The fingers close a pair of locking pliers with this handle, at up to 250 N, and it carries the locking link and the release lever. Its datum is the pivot on the moving jaw, x rearward and y toward the other handle: 4 mm rivets with 3.5 mm ends sit at (0, 0) and (17.5, 7.5), with 1.4 kN squeezing it between them, and a 2.5 mm rivet with a 2 mm end at (54, 5). Jaw and link are plates 4.76 mm thick, the jaw reaching 4.4 mm below the first pivot; the lever is 6 mm wide at its rivet, its nose must rest at x = 34 to 38 with its underside near y = 2.2, and its padded tail, 8.2 mm wide, swings down about 3 mm near x = 80. Damp toolboxes, 200,000 a year.

Everything this handle carries sits inside it, so it is a channel open toward the other handle. It is pressed from 1.52 mm C45 strip, then hardened to about 30 HRC and nickel plated. The far cheek bears 700 / (1.52 × 3.5) = 132 MPa at the pivots.

At the front the cheeks stand 4.86 mm apart and give the jaw and link 0.1 mm of play. The floor is cut away there, which leaves a fork that straddles the jaw. Further back the channel widens to 6.4 mm inside for the lever.

The floor rises to carry the lever's nose, so the locking load ends in solid metal and not in the small rivet.

Behind the lever's rivet the walls drop to a shallow spoon. That bares the padded tail to the finger and leaves it room to swing. The spoon is 10.6 mm wide and has a round end. Each rivet hole is larger in the near cheek than in the far one, to suit the stepped rivets.

The model, in CadQuery:

```python
"""Moving handle."""

import cadquery as cq

HANDLE_PIVOT = cq.Vector(-1, -20)
TOGGLE_PIVOT = cq.Vector(16.5, -12.5)
LEVER_PIVOT = cq.Vector(53, -15)
PLATE, SIDE_PLAY = 4.76, 0.1  # moving jaw and link are of one thickness (3/16 inch), and both handles fit it
RIVET_PLAY = 0.1
PIVOT_RIVET, LEVER_RIVET = (4, 3.5, 6, 1.4), (2.5, 2, 3.6, 0.9)  # the shoulder holds the cheeks apart
FIXED_T = PLATE + SIDE_PLAY
SHEET = 1.52
WALL = 30
CHEEK, BARREL, WAIST = FIXED_T / 2 + SHEET, 5.3, 4.7  # half widths
MOVING_ROWS = [(-8, -10.2, WALL, CHEEK, 2.7), (8, -4.6, WALL, CHEEK, 2.8), (21, -0.7, WALL, CHEEK, 3.2),
               (33, 0.7, WALL, 4.3, 4.1), (50, -1.1, WALL, WAIST, 4.5), (58, -3.3, WALL, WAIST, 4.5),
               (68, -5.7, WALL, 5, 4.8), (84, -7.3, WALL, BARREL, 5.1), (93, -6.9, WALL, BARREL, 5.1)]
MOVING_SIDE = [(-4.8, 3.2, 4.6), (-4.6, -5.2, 4.4), (2, -4.2, 3), (5.3, -2.6, 1.6), (8.5, -7, 0), (8.5, -10, 0), (92, -10, 0),
               (92, -6.1, 0), (81, -4.5, 40), (64.3, 0.2, 14), (55.6, 8.6, 9), (38, 9.1, 90), (18, 12.6, 12)]
SPOON_END, SPOON_R = 90.6, 5.2
MOVING_HANDLE_RIVETS = [(cq.Vector(), PIVOT_RIVET), (TOGGLE_PIVOT - HANDLE_PIVOT, PIVOT_RIVET), (LEVER_PIVOT - HANDLE_PIVOT, LEVER_RIVET)]


def outline(corners):
    """A closed wire with rounded corners."""
    wire = cq.Wire.makePolygon([cq.Vector(x, y, 0) for x, y, _ in corners], close=True)
    for x, y, radius in corners:
        if radius:
            corner = min(wire.Vertices(), key=lambda v: (v.Center() - cq.Vector(x, y, 0)).Length)
            wire = wire.fillet2D(radius, [corner])
    return wire


def faired(rows, count):
    """Rows at even steps, on curves that pass through the given ones without overshooting."""
    rates = [[(q - p) / (b[0] - a[0]) for p, q in zip(a, b)] for a, b in zip(rows, rows[1:])]
    slopes = [rates[0], *([2 * p * q / (p + q) if p * q > 0 else 0 for p, q in zip(a, b)] for a, b in zip(rates, rates[1:])), rates[-1]]
    for i in range(count + 1):
        x = rows[0][0] + (rows[-1][0] - rows[0][0]) * i / count
        k = sum(row[0] < x for row in rows[1:-1])
        step = rows[k + 1][0] - rows[k][0]
        t = (x - rows[k][0]) / step
        yield [a + t * t * (3 - 2 * t) * (b - a) + step * t * (1 - t) * ((1 - t) * p - t * q)
               for a, b, p, q in zip(rows[k], rows[k + 1], slopes[k], slopes[k + 1])]


def channel(rows, inset=0):
    """The solid that a channel's outside wraps; with inset, the room inside it."""
    sections = []
    for x, back, height, half, radius in faired(rows, 3 * len(rows)):
        section = (
            cq.Workplane("YZ", origin=(x, back + height / 2, 0))
            .rect(abs(height) - 2 * inset, 2 * (half - inset))
            .val()
        )
        sections.append(section.fillet2D(radius - inset, section.Vertices()))
    return cq.Workplane(obj=cq.Solid.makeLoft(sections))


def pressing(rows, sheet, side):
    """A channel of one thickness, trimmed to its outline from the side."""
    trim = cq.Workplane("XY").add(outline(side)).toPending().extrude(BARREL + 1, both=True)
    return channel(rows).intersect(trim).cut(channel(rows, sheet))


def cheek_holes(shank, tenon):
    """The holes in the near and the far cheek. A shoulder keeps its play; what is set fills its hole."""
    return (shank + RIVET_PLAY if shank > tenon else shank), tenon


def pierced(shell, rivets):
    handle = shell
    for place, rivet_sizes in rivets:
        for size, way in zip(cheek_holes(*rivet_sizes[:2]), (1, -1)):
            handle = handle.cut(cq.Workplane("XY").pushPoints([place]).circle(size / 2).extrude(way * 2 * BARREL))
    return handle


# round end of the spoon
spoon = cq.Workplane("XY").box(2 * SPOON_END, 2 * WALL, 2 * BARREL).edges("|Y").fillet(SPOON_R)
shell = pressing(MOVING_ROWS, SHEET, MOVING_SIDE).intersect(spoon)

result = pierced(shell, MOVING_HANDLE_RIVETS)
```
